Background: a motor controller sits in a finned aluminium case on top of a 50 mm round tube. This part shuts the end of the case where no cable comes out.

Requirements, with heights from the tube's axis:
- The case is 50 wide. Its sides start at 15, its roof is at 47 and its fins reach 57.
- The electronics room to be covered is 46 wide, from 29 to 45.
- M3 threads wait in the case's end at 20.5 either side of the middle, height 22.5.
- For service the case slides 15 mm along the tube with this part on it, and must not scrape.
- It carries no load beyond its own weight and vibration.
- Spray, dust and daily hosing.
- 1600 a year.

Nothing loads this part, so a flat plate is enough. I laser-cut it from 2 mm 5052 sheet, which needs no tool, and anodise it.

The outline follows the case: 50 wide, from 15 up to 47, flush with the case's roof, with the top corners rounded by 1. That covers the electronics room with at least 2 mm to spare at each side and 2 above its roof. It goes no higher: a plate up to 54 would stand across the ends of the channels between the fins, shut 7 of their 10 mm to the air, and keep hosed water and dirt in them. The cap at the case's other end does just that, so I ask its designer to bring its top down by 7, to 47 as well.

The lower edge is an arc of 25.4 radius round a tube of 25. The gap of 0.4 lets the case, not the plate, rest on the tube, and keeps the edge from scraping when the case slides. Two 3.4 holes take the M3 screws. They leave 2.8 of metal to the side edge and 3.3 to the arc.

Both screws sit below the electronics room, and a dry joint of metal on metal lets hosed water in. So the plate is bedded on a bead of silicone all round the room when it is screwed on; the case's walls give the bead 2 mm to lie on at the sides and the top. It is a neutral-curing silicone, which gives off no acid to attack the aluminium or the electronics. What squeezes out at the arc is wiped off, to keep the gap to the tube. Whoever takes the plate off must cut the bead and lay a new one.

The part in build123d (millimetres):

```python
"""ESC inner cap. It lies flat: y is the height from the tube's axis, z the thickness."""

from build123d import *

CLEAR = {3: 3.4, 4: 4.5, 5: 5.5, 6: 6.6, 8: 9}
SHEET = 2
TUBE_D = 50
ESC_BOTTOM = 15
ESC_ROOF = 45
ESC_WALL = 2
ESC_CAP_SCREW = (20.5, 22.5)
PHASE_Z = 38
PHASE_SLOT = (26, 12)


def across(half):
    """A half outline and its mirror image in the first coordinate."""
    return [*half, *[(-p[0], *p[1:]) for p in half[::-1]]]


def outline(points):
    """A face through corners (x, y) or (x, y, radius)."""
    if sum(a[0] * b[1] - b[0] * a[1] for a, b in zip(points, [*points[1:], points[0]])) < 0:
        points = points[::-1]
    with BuildSketch() as s:
        Polygon(*[p[:2] for p in points], align=None)
        blend(s, *[p for p in points if len(p) > 2])
    return s.sketch


def blend(sketch, *corners):
    """Rounds the sketch's corners nearest to each (x, y, radius)."""
    for x, y, radius in corners:
        fillet(sketch.vertices().sort_by_distance((x, y, 0))[0], radius)


phases = False

with BuildPart() as p:
    with BuildSketch():
        add(outline(across([(TUBE_D / 2, ESC_ROOF + ESC_WALL, 1), (TUBE_D / 2, ESC_BOTTOM, 1)])))  # the fins' channels stay open
        Circle(TUBE_D / 2 + 0.4, mode=Mode.SUBTRACT)
        with Locations(*across([ESC_CAP_SCREW])):
            Circle(CLEAR[3] / 2, mode=Mode.SUBTRACT)
        if phases:
            with Locations((0, PHASE_Z)):
                RectangleRounded(*PHASE_SLOT, 4, mode=Mode.SUBTRACT)
    extrude(amount=SHEET)  # bedded on silicone round the electronics room

result = p.part
```
